This part closes the back of the machine's base and holds the connections for gas, water and signals.

Datum: floor and centre line, x to the right as seen from the front.

Behind it stand a sill from 125 to 195 mm high, a cross tube from 565 to 665 mm, two 50 mm uprights at x = ±150, corner posts from x = ±908 outwards, and the ends of two girders, from x = ±798 to ±998 and from 465 to 665 mm high, all flush. The side sheets' outer faces are at x = ±1050. Removable side covers begin at 691 mm; below them the drive slots, from 670 mm up, must be closed at this end.

Passing through (x, height):
- fume duct, 200 mm: 0, 300
- gas unions M20: -855 and -805, 390
- optics water unions M20: 660 and 720, 390
- source water unions M30: 780 and 850, 290
- signal socket M16: 850, 420

Hoses are connected by hand, and nuts clamp the unions. Painted with the frame. 80 a year.

One flat sheet covers the whole back: 2 mm DC01, 2100 mm wide and 565 mm high, laser-cut with all its holes. It needs no folds, because the frame's tubes back it. The largest free field, between an upright and a corner post, is 733 x 370 mm, less an upper corner of 110 x 100 mm that a girder's end backs.

It runs out to the side sheets' outer faces and covers their ends. Its top is at 690 mm, so it shuts the ends of the drive slots and still leaves 1 mm under the side covers, which can come off. It is welded to the sill and the cross tube.

The holes follow the connections. The duct has 201 mm, half a millimetre all round. The M20 and M30 unions have 20.5 and 30.5 mm and the socket 16.3 mm, so they still pass after painting while their nuts cover the gap. Each union is clamped through the sheet by its own nut, so no threads are needed here.

CAD program (OpenSCAD, mm):

```openscad
// Rear skin, drawn as seen from behind: x runs to the left as seen from the front, so ports() turns the sign of x.
// y is the height above the floor; z = 0 is the sheet's inside.

$fn = 192;

BASE_W = 2100;
BASE_Z = 125;
BASE_TOP = 690;
SKIN = 2;
REAR_GAS = [[-855, 390], [-805, 390]];
REAR_WATER = [[780, 290], [850, 290]];
REAR_OPTICS = [[660, 390], [720, 390]];
REAR_SOCKET = [850, 420];
DUCT_D = 200;
DUCT_Z = 300;

module drill(points, d) {
    for (p = points)
        translate(p) circle(d = d);
}

module ports(points, d) {
    drill([for (p = points) [-p[0], p[1]]], d);
}

linear_extrude(SKIN)
    difference() {
        translate([-BASE_W / 2, BASE_Z]) square([BASE_W, BASE_TOP - BASE_Z]);
        drill([[0, DUCT_Z]], DUCT_D + 1);
        ports(concat(REAR_GAS, REAR_OPTICS), 20.5);
        ports(REAR_WATER, 30.5);
        ports([REAR_SOCKET], 16.3);
    }
```
